A small servo motor in a robot's wrist drives a belt pulley, but its shaft is too long. Set the motor back from its mounting plate.

The motor has a 60 mm square flange, a 50 mm pilot 3 high, and four M4 screws on a 70 circle, at the corners. Its shaft stands 30 out from the flange. The pulley ends 21.5 beyond the plate's motor side. The shaft must end short of that, so that a washer and screw clamp the pulley and not the shaft. The plate has a 50.3 hole and M4 threads in line with the motor's. Motor and spacer go through a window 66 high.

The belt pulls sideways with about 100 N; sliding the plate sets its tension. The wrist's weight counts at every other joint. 1,200 a year.

The shaft has to be set back by more than 30 - 21.5 = 8.5. Plate of 9.53 does it without any facing: the shaft then ends 1.0 inside the pulley.

The spacer is 60 square like the motor's flange, with corners of 2, so it passes the 66 window with 3 to spare above and below. The bore is 50.3 and goes round the pilot with 0.15 to spare. A close fit isn't needed, since the belt's tension is set by moving the plate. Four 4.5 holes let the motor's screws through.

The belt's 100 N is nothing for a solid plate between two flanges, so weight picks the material. In 6061 it weighs 40 g; in steel it is about 115. It is cut by laser, drilled in a jig and deburred.

The part in FreeCAD (millimetres):

```python
"""J5 motor spacer."""

from math import cos, radians, sin

import FreeCAD as App
import Part
from FreeCAD import Vector


def spoke(radius, angle):
    return radius * cos(radians(angle)), radius * sin(radians(angle))


def polar(pcd, count, first=0):
    return [spoke(pcd / 2, first + 360 * k / count) for k in range(count)]


CLEAR = {2: 2.4, 3: 3.4, 4: 4.5, 5: 5.5, 6: 6.6, 8: 9, 10: 11}

# AC servo motor
frame = 60
pilot = 50
pcd = 70
screw = 4

J5_SPACER_T = 9.53
thickness = J5_SPACER_T

panel = Part.makeBox(frame, frame, thickness, Vector(-frame / 2, -frame / 2, 0))
panel = panel.makeFillet(2, [e for e in panel.Edges if e.BoundBox.ZLength > thickness / 2])

bore = Part.makeCylinder((pilot + 0.3) / 2, thickness)
spacer_bolts = [Part.makeCylinder(CLEAR[screw] / 2, thickness, Vector(x, y, 0)) for x, y in polar(pcd, 4, 45)]

result = panel.cut([bore] + spacer_bolts)
Part.show(result)
```
